- The loose half of a clamp that fixes a tank rail to a drone's sloping landing leg.
- Datum: the leg tube's axis. The tube is 20 mm outside, with a 1.2 mm wall.
- The other half sits on the far side, 37 mm wide, with its flat face 0.6 mm from the axis. It has an M4 thread 14 mm to each side, 9.4 mm deep.
- Screws: M4 x 14, head 7 mm across.
- Load: a quarter of 31 kg of tank and batteries, at 3 g about 230 N, of which 200 N runs along the leg. The clamp must not slip or dent the tube.
- Spray and mud.
- 800 a year.

The clamp holds by friction alone, so it has to close on the tube before its two halves meet. The cap's faces stop 0.6 mm short of the axis, which leaves 1.2 mm between the halves.

Two M4 screws at about 2.5 kN each press the tube with 5 kN. At a friction of 0.15 on both sides that holds about 1.5 kN, against the 200 N along the leg. The 10 mm radius matches the tube and spreads the pressure over 16 mm of length, to spare the thin wall.

I mill it from 6061 bar and anodise it. The back is 3.5 mm thick over the tube and slopes down to the ears. Spot faces 8 mm across, 6 mm from the axis, give the heads a flat seat and let the 14 mm screws reach 7.4 mm into the other half.

The part in build123d (millimetres):

```python
"""Saddle cap."""

from build123d import *

CLEAR = {3: 3.4, 4: 4.5, 5: 5.5}
LEG_D = 20
SADDLE_W = 37
SADDLE_SCREW_Y = 14
SADDLE_GAP = 0.6


def rod(d, start, end):
    """A round bar, or the room of a hole, between two points."""
    way = Vector(end) - Vector(start)
    return Solid.make_cylinder(d / 2, way.length, Plane(Vector(start), z_dir=way))


SADDLE_CAP_EAR, SADDLE_CAP_H, SADDLE_CAP_L = 7, 13.5, 16

with BuildPart() as cap:
    with BuildSketch() as outline:
        side = [(SADDLE_GAP, SADDLE_W / 2), (SADDLE_CAP_EAR, SADDLE_W / 2), (SADDLE_CAP_H, 5)]
        Polygon(*[(x, -y) for x, y in side], *reversed(side), align=None)
        fillet([v for v in outline.vertices() if v.X > 1], 3)
        Circle(LEG_D / 2, mode=Mode.SUBTRACT)
    extrude(amount=SADDLE_CAP_L / 2, both=True)
    for y in (-SADDLE_SCREW_Y, SADDLE_SCREW_Y):
        add(rod(CLEAR[4], (0, y, 0), (20, y, 0)), mode=Mode.SUBTRACT)
        add(rod(8, (SADDLE_CAP_EAR - 1, y, 0), (20, y, 0)), mode=Mode.SUBTRACT)

result = cap.part
```
